The housing of a servo motor can reach 112 °C, and anyone about to touch it should be warned.

- Place: a flat aluminium side face, 73 mm long. Shallow grooves run along it from 15 mm either side of the shaft's centre line, and the warning should stay on the smooth strip between them.
- It has to carry the usual triangular hot-surface sign, point up.
- It must stay on for the motor's life, with oil splashes and wiping.
- Nothing may stand more than 0.5 mm off the face.
- 50,000 a year, one per motor.

A triangle is recognised before it is read, so the label itself has that shape; the print on it is still to be drawn. Its sides are 12 mm, which keeps it well inside the 30 mm smooth strip; an edge lying across the grooves would let oil creep under it.

The material is self-adhesive polyester film, 0.1 mm thick. Polyester stands 112 °C and oil, where a vinyl film would shrink. It is die-cut from the roll.

The three points are rounded at 0.5 mm, because a sharp tip is where a label starts to peel when the housing is wiped.

The part in FreeCAD (millimetres):

```python
"""Heat label."""

import math
import FreeCAD as App
import Part
from FreeCAD import Vector

LABEL_T = 0.1
TRIANGLE_SIDE = 12


def polar(radius, angle):
    return Vector(radius * math.cos(math.radians(angle)), radius * math.sin(math.radians(angle)), 0)


corners = [polar(TRIANGLE_SIDE / math.sqrt(3), 90 + 120 * k) for k in range(3)]
outline = Part.makePolygon(corners + corners[:1])
label = Part.Face(outline).extrude(Vector(0, 0, LABEL_T))
upright = [e for e in label.Edges if e.BoundBox.ZLength > LABEL_T / 2]
label = label.makeFillet(0.5, upright)

result = label
Part.show(result)
```
